- Carries the rotor of a stepper motor and drives a belt pulley. Datum: mounting face on the axis, rearward positive, mm.
- Pulley: 14 h7 from −30 to the face; two flats at right angles, 25 long from the tip, 13 across to the far side.
- Bearings: bore 15, inner rings 21.4 outside, at 1.5 to 12.5 and 110 to 121, pressed on.
- A circlip round the front bearing leaves 13.3 radius free from 12.5 to 14.
- Rotor pack: toothed cores of 22 bore, from 16.5 to 105.5, slid on from the rear and bonded. Each core has a key tab 2.98 wide that reaches in to 9.6 from the axis.
- Between the cores sit rings magnetised along the axis, whose field must not be bridged.
- 200 N across the tip, 60 N along either way, 9 N m.
- Air gap outside the rotor: 0.08.
- 5,000 a year.

Ordinary steel would lead the magnets' field from one face to the other, so the shaft is stainless 303, which is practically non-magnetic and turns well.

Its weakest place is the end of the flats. Counting only the 12 mm round inside them, 200 N at 25 mm gives 29 MPa and 9 N m gives 27 MPa in shear; together that is 55 MPa, against a yield near 240.

The journals are 15.005 mm, a light press. Shoulders of 20 mm touch the inner rings only. A 24 mm collar, 3 mm long, stops the rotor pack at 16.5 and passes inside the circlip with 1.3 mm to spare. The pack's seat is 21.96 mm, which leaves a film for the adhesive, and the keyway is 3 mm wide with its floor 9.5 from the axis.

With an air gap of 0.08 mm the seats of pulley, bearings and rotor must run true together, so they are ground between centres. Both ends have centre holes, and the bearing and rotor shoulders have 1 mm undercuts for the wheel.

CAD program (CadQuery, mm):

```python
"""Shaft."""

import math
import cadquery as cq

STATOR_FRONT = 13.5
STATOR_L = 96
STATOR_REAR = STATOR_FRONT + STATOR_L
SPIGOT_L = 2
LEAD_IN = 0.5
NOSE_R = 0.4
DRILL_POINT = 140
ROTOR_FRONT = STATOR_FRONT + SPIGOT_L + 1
BOND_PLAY = 0.04
BEARING_BORE = 15
BEARING_W = 11
FRONT_BEARING = 1.5
FRONT_SHOULDER = FRONT_BEARING + BEARING_W
REAR_BEARING = STATOR_REAR + 0.5
SHAFT_D = 14  # h7
SHAFT_OUT = 30
FLAT_L, FLAT_ACROSS = 25, 13
CENTRE_D, CENTRE_PILOT_D, CENTRE_DEPTH = 5, 2.5, 5  # for 60 degree centres
JOURNAL_D = BEARING_BORE + 0.005  # k5
JOURNAL_FRONT = FRONT_BEARING - 1
SHAFT_END = REAR_BEARING + BEARING_W + 1
ABUTMENT_D = 20  # both shoulders touch the inner ring only
COLLAR_D, COLLAR_L = 24, 3
CORE_BORE = 22
CORE_SEAT_D = CORE_BORE - BOND_PLAY
KEYWAY_W, KEYWAY_FLOOR = 3, 9.5
UNDERCUT_W, UNDERCUT_DEPTH = 1, 0.15  # run-out for the grinding wheel at each shoulder
UNDERCUTS = [(JOURNAL_D, FRONT_SHOULDER - UNDERCUT_W), (CORE_SEAT_D, ROTOR_FRONT), (JOURNAL_D, REAR_BEARING)]


def slope(degrees):
    return math.tan(math.radians(degrees))


def turned(*corners):
    """A solid turned about Z from half a section through the corners (r, z)."""
    return cq.Workplane("XZ").polyline(corners).close().revolve(360, (0, 0, 0), (0, 1, 0))


def point_length(d):
    return d / 2 / slope(DRILL_POINT / 2)


def ring(bore, outside, thickness):
    return cq.Workplane("XY").circle(outside / 2).circle(bore / 2).extrude(thickness)


out, journal, seat, collar = SHAFT_D / 2, JOURNAL_D / 2, CORE_SEAT_D / 2, COLLAR_D / 2
abutment, step, cone = ABUTMENT_D / 2, ROTOR_FRONT - COLLAR_L, (CENTRE_D - CENTRE_PILOT_D) / 2 / slope(30)

shaft = turned(
    (0, -SHAFT_OUT), (out - LEAD_IN, -SHAFT_OUT), (out, LEAD_IN - SHAFT_OUT),
    (out, JOURNAL_FRONT - LEAD_IN), (journal, JOURNAL_FRONT), (journal, FRONT_SHOULDER),
    (abutment, FRONT_SHOULDER), (abutment, step), (collar, step), (collar, ROTOR_FRONT), (seat, ROTOR_FRONT),
    (seat, REAR_BEARING - seat + abutment), (abutment, REAR_BEARING), (journal, REAR_BEARING),
    (journal, SHAFT_END - LEAD_IN), (journal - LEAD_IN, SHAFT_END), (0, SHAFT_END),
)

# the corner between the front abutment and the collar
shaft = shaft.edges(
    cq.selectors.BoxSelector(
        (-abutment - 1, -abutment - 1, step - 0.1), (abutment + 1, abutment + 1, step + 0.1), boundingbox=True
    )
).fillet(NOSE_R)

for end, way in ((-SHAFT_OUT, 1), (SHAFT_END, -1)):
    shaft = shaft.cut(turned(
        (0, end), (CENTRE_D / 2, end), (CENTRE_PILOT_D / 2, end + way * cone),
        (CENTRE_PILOT_D / 2, end + way * CENTRE_DEPTH),
        (0, end + way * (CENTRE_DEPTH + point_length(CENTRE_PILOT_D))),
    ))

for d, start in UNDERCUTS:
    shaft = shaft.cut(ring(d - 2 * UNDERCUT_DEPTH, COLLAR_D, UNDERCUT_W).translate((0, 0, start)))

# two flats, square to each other
flat = cq.Workplane("XY", origin=(FLAT_ACROSS - out, 0, -SHAFT_OUT)).box(
    SHAFT_D, SHAFT_D, FLAT_L, centered=(False, True, False)
)
shaft = shaft.cut(flat).cut(flat.rotate((0, 0, 0), (0, 0, 1), 90))

keyway = (
    cq.Workplane("YZ", origin=(KEYWAY_FLOOR, 0, 0))
    .center(0, (ROTOR_FRONT + REAR_BEARING) / 2)
    .slot2D(REAR_BEARING - ROTOR_FRONT + KEYWAY_W, KEYWAY_W, 90)
    .extrude(collar)
)
result = shaft.cut(keyway)
```
